Three square aluminium tubes of 30 mm, the legs of a patrol robot's lidar mast, are welded to this part, which ties them to four pillars below. The datum is the midpoint between the front legs' feet: those stand 95 mm to each side, and the rear leg 165 mm behind. The pillars, with M6 threads and 16 mm tops, stand 26 and 94 mm behind the datum, 45 to each side. A lidar lead and an antenna lead come up through a grommet of 21 mm bore, 89 mm behind and 86 to the right. A hand-held radio control lies on top, on a pad. A raised deck begins 40 mm ahead of the datum. The lidar's top, 484 mm above, may be pushed with 100 N. It stands in the rain; 60 a year.

The legs stand wider than the pillars, so the plate works in bending between them. Pushed at the lidar, the rear leg loads it with 100 x 484/165 = 293 N, 71 mm behind the nearest pillars. About 170 mm of 8 mm plate remain there beside the holes, and see some 12 MPa.

The 8 mm are also needed for the screws: an M6 countersink goes 3.4 mm deep and leaves 4.6 under the head. Flush heads leave nothing to catch fingers under the radio control.

The outline is a blunt triangle round the three feet, with about 8 mm or more outside each tube for the weld, and large corners where hands reach. It stops 27 mm ahead of the front legs' line, clear of the deck.

A 10 mm hole under each leg drains the tube. A 22 mm hole passes the leads. It is laser cut from 6061-T6, countersunk, tumbled, welded to the legs and powder coated with them.

CAD program (CadQuery, mm):

```python
"""Mast base. The midpoint between the front legs' feet lies at x = 256, y = 0, z = 8; x runs to the rear, y to the right, z up."""

import cadquery as cq

MAST_PLATE_T = 8
FRONT_LEG, REAR_LEG = ((256, 95), (320, 52)), ((421, 0), (407, 0))  # x, y of foot and top
MAST_PILLARS = [(x, y) for x in (282, 350) for y in (-45, 45)]
CLEAR = {3: 3.4, 4: 4.5, 5: 5.5, 6: 6.6, 8: 9}

CABLE_HOLE = 22
MAST_CABLE = (345, 86)

(x, y), (rear, _) = FRONT_LEG[0], REAR_LEG[0]

result = (
    cq.Workplane("XY")
    .polyline([(x - 27, -y - 27), (rear - 25, -y - 12), (rear + 24, -35), (rear + 24, 35), (rear - 25, y + 12), (x - 27, y + 27)])
    .close()
    .extrude(MAST_PLATE_T)
    .edges("|Z").edges(">>X[1]").fillet(40)
    .edges("|Z").edges(">X").fillet(20)
    .edges("|Z").edges("<X").fillet(12)
    .faces(">Z").workplane(origin=(0, 0, MAST_PLATE_T))
    .pushPoints(MAST_PILLARS).cskHole(CLEAR[6], 2 * 1.12 * 6, 90)
    .pushPoints([(x, -y), (x, y), (rear, 0)]).hole(10)
    .pushPoints([MAST_CABLE]).hole(CABLE_HOLE)
)
```
